The carriage carries the tooling on a positioning table. Datum: the screw axis at the carriage's near face.

- Two 12 mm rods, 19 either side. At full stroke their full diameter ends 71.7 from the near face. Four flanged bushes run on them: 14 outside, 15 long, flange 15.8 × 1.
- Screw: 8 mm. Its plastic nut enters from the near face: body 10.2, 15 long overall; flange 22 × 10.5 × 3.5, starting 1.5 from the nut's outer end; two M3 screws 16 apart. It must find its own alignment.
- Outer stop: an 11 mm thrust bearing on the screw must meet the carriage 55 from the near face. Rubber behind it bulges to 14 mm.
- Inner stop: the near face meets the bearing block, so neither the bushes nor the nut may stand out of it.
- Tooling: four M6 on a 60 mm square on top, and M6 bolts 60 apart from either side.
- A machine ledge lies 15.5 below the axis.

Loads: 60 N down, 100 N sideways, 200 N at the stops. Mild cleaner. 300 a year.

The 60 mm tooling square and long bush spacing lead to a 75 × 75 × 25 mm block of 6061-T6, milled and clear anodised. It clears the ledge by 3 mm.

Both 14 mm bush bores run right through and are reamed in one holding, so they are parallel. The near bushes sit 0.5 mm below the face. The far pair sits 3.5 mm below, so it ends 71.5 mm from the near face and stays on the rods at full stroke.

The nut's pocket is 22.4 × 11.5 mm, and its seat is 10.4 mm for a 10.2 mm body. That looseness lets the nut follow the screw. Behind it the way narrows to 9 mm.

From the far face a 15 mm bore goes in 20 mm. Its floor is the step that meets the stop, and its width leaves the rubber room to bulge.

The M6 bolt holes are counterbored from both sides. A relief 42 mm wide and 1.5 mm deep runs along the underside.

The part in CadQuery (millimetres):

```python
"""Carriage."""

import cadquery as cq

WIDTH = 75
ROD_PITCH = 38
HOLE_PITCH = 60
LEAD_IN, POCKET_CORNER = 0.4, 2.6
PITCH = {2: 0.4, 2.5: 0.45, 3: 0.5, 6: 1}
CLEAR = {2: 2.4, 2.5: 2.9, 3: 3.4, 6: 6.6}
CBORE_D, CBORE_DEPTH = 11, 6.5  # DIN 974-1 for M6
CARRIAGE_L = 75
CARRIAGE_H = 25
RELIEF_W, RELIEF_DEPTH = 42, 1.5  # along the underside
BUSH_D = 14
BUSH_LEAD_IN = 0.3
BUSH_FLANGE_T = 1
BUSH_CBORE_D = 16
BUSH_SINKS = (0.5, 3.5)  # under the near and the far face: the far pair stays on the rods at full stroke
NUT_L = 15
NUT_SPIGOT = 1.5
NUT_FLANGE_T = 3.5
NUT_SCREW_PITCH = 16
NUT_SEAT_D, NUT_POCKET_L, NUT_POCKET_W, NUT_SINK = 10.4, 22.4, 11.5, 2  # the loose seat lets the nut line up with the screw, and grow as it warms
NUT_THREAD, NUT_DRILL = 7.5, 9
SCREW_WAY_D, STOP_BORE_D, STOP_BORE_DEPTH = 9, 15, 20  # the stop's bore leaves its turning buffer room to bulge
RODS = [(x * ROD_PITCH / 2, 0) for x in (-1, 1)]
HOLES = [(x * HOLE_PITCH / 2, 0) for x in (-1, 1)]
NUT_HOLES = [(x * NUT_SCREW_PITCH / 2, 0) for x in (-1, 1)]


def tapped(part, place, points, d, thread, drill):
    """A blind metric thread over its deeper core hole."""
    part = part.copyWorkplane(place).pushPoints(points).hole(d, thread)
    return part.copyWorkplane(place).pushPoints(points).hole(d - PITCH[d], drill)


def along_rods(y):
    """A place whose z points along the rods, from the near face toward the far one."""
    return cq.Workplane(cq.Plane(origin=(0, y, 0), xDir=(1, 0, 0), normal=(0, 1, 0)))


def toward_belt(y):
    """A place whose z points out of the near face, along the rods, and whose y points up."""
    return cq.Workplane("XZ", origin=(0, y, 0))


top = cq.Workplane("XY", origin=(0, CARRIAGE_L / 2, CARRIAGE_H / 2))
underside = cq.Workplane("XY", origin=(0, CARRIAGE_L / 2, -CARRIAGE_H / 2))
nut_pocket = cq.Sketch().rect(NUT_POCKET_L, NUT_POCKET_W).vertices().fillet(POCKET_CORNER)

carriage = (
    cq.Workplane("XY")
    .box(WIDTH, CARRIAGE_L, CARRIAGE_H, centered=(True, False, True))
    .copyWorkplane(underside)
    .rect(RELIEF_W, CARRIAGE_L)
    .cutBlind(RELIEF_DEPTH)
    .copyWorkplane(top)
    .rarray(HOLE_PITCH, HOLE_PITCH, 2, 2)
    .hole(6)
    .copyWorkplane(top)
    .pushPoints(HOLES)
    .cboreHole(CLEAR[6], CBORE_D, CBORE_DEPTH)
    .copyWorkplane(underside)
    .pushPoints(HOLES)
    .circle(CBORE_D / 2)
    .cutBlind(CBORE_DEPTH)
)

for end, y, sink in zip((toward_belt, along_rods), (0, CARRIAGE_L), BUSH_SINKS):
    seat = sink + BUSH_FLANGE_T
    carriage = (
        carriage.copyWorkplane(end(y))
        .pushPoints(RODS)
        .hole(BUSH_CBORE_D, seat)
        .copyWorkplane(end(y).workplane(offset=-seat))
        .pushPoints(RODS)
        .cskHole(BUSH_D, BUSH_D + 2 * BUSH_LEAD_IN, 90, CARRIAGE_L / 2)
    )

nut_face = toward_belt(NUT_SINK + NUT_FLANGE_T)
carriage = (
    carriage.copyWorkplane(toward_belt(0))
    .placeSketch(nut_pocket)
    .cutBlind(-(NUT_SINK + NUT_FLANGE_T))
    .copyWorkplane(nut_face)
    .hole(SCREW_WAY_D, CARRIAGE_L)
    .copyWorkplane(nut_face)
    .cskHole(NUT_SEAT_D, NUT_SEAT_D + LEAD_IN, 90, NUT_L - NUT_SPIGOT - NUT_FLANGE_T + 1)
)
carriage = tapped(carriage, nut_face, NUT_HOLES, 3, NUT_THREAD, NUT_DRILL)
carriage = carriage.copyWorkplane(along_rods(CARRIAGE_L)).cskHole(
    STOP_BORE_D, STOP_BORE_D + 2 * LEAD_IN, 90, STOP_BORE_DEPTH
)

result = carriage
```
